This spindle carries the whole turning part of a balancing arm and also brings its air up through the joint. Heights are from the housing's lower face.

- Two tapered roller bearings 80 × 125 × 29, outer faces of the cones at 26 and 190. The load's direction turns with the spindle.
- Below them, an M75 × 2 slotted nut 13 thick, with a 1.5 mm tab washer whose tab is 8 wide.
- A lip seal for a 100 mm shaft, between 192 and 204.
- A post foot, bore 90 and 70 long, sits on the spindle from 212 upward and is welded to it.
- A G1/2 rotary union enters from below and a G1/2 hose fitting from above. The hoses have a 12 mm bore; air is at up to 0.7 MPa.

Bending is 4.4 kN·m at the upper bearing, fading to nothing at the lower one. We build 120 a year.

Everything here is round and coaxial, so the spindle is turned from C45 and both bearing seats are ground in one holding. C45 hardens and cracks beside a cold weld, so the neck and the post foot must be preheated to about 250 °C for welding and cooled slowly. The seats are ground after that.

The seats are 79.98 mm. Because the load turns with the spindle, the cones may slide on by hand. Between the seats the shaft is relieved by 0.5 mm, so only the seats need grinding there. The seal's track on the collar is ground too, without feed, as turning marks would carry grease past the lip. Stress in the relieved shaft is 4.4 kN·m over about 49,000 mm³, or 90 MPa.

A 100 mm collar from 190 to 212 does three jobs: shoulder for the upper cone, running face for the seal and seat for the post foot. The 89.9 mm neck above is 82 long, so 12 mm stands out of the foot for the weld.

A 19 mm bore runs right through. That is the core hole of a G1/2 thread, so both ends are threaded without a step, and it is wider than the hoses. A G1/2 thread allows a core of 19.17 mm at most, so a 19.25 mm bore would be 0.08 mm too wide. An undercut ends the M75 thread, and an 8 mm keyway takes the washer's tab.

The part in build123d (millimetres):

```python
"""Slew spindle."""

import math
from build123d import *

LEAD_IN = 1
EDGE_BREAK = 0.5
PILOT_PLAY = 0.1
CONE_PLAY = 0.02
PORT_D = 20.96
PORT_DRILL = 19  # the core of G1/2 may be 18.63 to 19.17
BASE_T = 15
COLUMN_L = 745
FLANGE_T = 20
FLANGE_Z = BASE_T + COLUMN_L + FLANGE_T
SLEW_BEARING = (80, 125, 29, 22)
SLEW_SEAL = (100, 125, 12)
SLEW_NUT = (75, 2, 98, 13, 1.5, 8, 3.5)
RELIEF_W, SEAT_RELIEF, SEAT_RAMP = 3, 0.5, 2
SLEW_L = 204
SLEW_PILOT_L = 28
SLEW_Z = FLANGE_Z + FLANGE_T - SLEW_PILOT_L
SLEW_LOWER_CUP, SLEW_UPPER_CUP, SLEW_SPINDLE_END = 55, 161, 8
SLEW_NECK_D, SLEW_NECK_L = 90, 82
DISC_T = 6
DISC_GAP = 2
FOOT_Z = SLEW_Z + SLEW_L + DISC_T + DISC_GAP
DOWN = Rot(180, 0, 0)


def contour(section):
    """Radius and height round a turned section, given as (diameter, height) or (diameter, height, chamfer)."""
    spots, points = [Vector(d / 2, z) for d, z, *_ in section], []
    for k, (spot, corner) in enumerate(zip(spots, section)):
        sides = (spots[k - 1], spots[(k + 1) % len(spots)])
        points += [spot + (side - spot).normalized() * corner[2] for side in sides] if len(corner) > 2 else [spot]
    return [(p.X, p.Y) for p in points]


def half_section(section):
    with BuildSketch(Plane.XZ) as sketch:
        with BuildLine():
            Polyline(contour(section), close=True)
        make_face()
    return sketch.sketch


def undercut(nut):
    return nut[0] - 1.5 * nut[1]


def spindle_seats(bearing, nut, shoulder, far_cone, end):
    """A spindle's outside from the first bearing's shoulder to the threaded end: two seats, a relieved waist, an undercut and the thread."""
    seat, width, way = bearing[0] - CONE_PLAY, bearing[2], math.copysign(1, end - shoulder)
    thread, root = nut[0], undercut(nut)
    first, second, step = shoulder + way * width, far_cone - way * width, far_cone - way * RELIEF_W
    waist = [(seat, first), (seat - SEAT_RELIEF, first + way * SEAT_RAMP), (seat - SEAT_RELIEF, second - way * SEAT_RAMP), (seat, second)]
    return [(seat, shoulder), *waist, (seat, step, EDGE_BREAK), (root, step), (root, step + way * RELIEF_W), (thread, step + way * RELIEF_W), (thread, end, nut[1] * 0.75)]


def keyway_length(nut):
    return nut[3] + nut[4] + nut[5] + 4


def keyway(nut, end):
    """The tab washer's keyway on the +x side, open at the spindle's end."""
    with BuildPart() as cutter:
        with BuildSketch(Plane.YZ.offset(nut[0] / 2 - nut[6])):
            with Locations((0, end)):
                SlotOverall(2 * keyway_length(nut), nut[5], rotation=90)
        extrude(amount=3 * nut[6])
    return cutter.part


SLEW_SHOULDER, SLEW_NUT_FACE = SLEW_UPPER_CUP + SLEW_BEARING[2], SLEW_LOWER_CUP - SLEW_BEARING[2]
SLEW_COLLAR_TOP = FOOT_Z - SLEW_Z
SLEW_SPINDLE_TOP = SLEW_COLLAR_TOP + SLEW_NECK_L
UNION_THREAD_L, SPINDLE_PORTS = 16, [Pos(0, 0, SLEW_SPINDLE_END) * DOWN, Pos(0, 0, SLEW_SPINDLE_TOP)]
SLEW_SPINDLE = [
    (PORT_DRILL, SLEW_SPINDLE_TOP), (SLEW_NECK_D - PILOT_PLAY, SLEW_SPINDLE_TOP, LEAD_IN), (SLEW_NECK_D - PILOT_PLAY, SLEW_COLLAR_TOP),
    (SLEW_SEAL[0], SLEW_COLLAR_TOP, EDGE_BREAK), (SLEW_SEAL[0], SLEW_SHOULDER, LEAD_IN),
    *spindle_seats(SLEW_BEARING, SLEW_NUT, SLEW_SHOULDER, SLEW_NUT_FACE, SLEW_SPINDLE_END), (PORT_DRILL, SLEW_SPINDLE_END)]

with BuildPart() as part:
    revolve(half_section(SLEW_SPINDLE), Axis.Z)
    with Locations(*SPINDLE_PORTS):
        Hole(PORT_D / 2, UNION_THREAD_L)  # the bore carries the air: G1/2 for the rotary union below and for the hose's fitting above
    add(keyway(SLEW_NUT, SLEW_SPINDLE_END), mode=Mode.SUBTRACT)

result = part.part
```
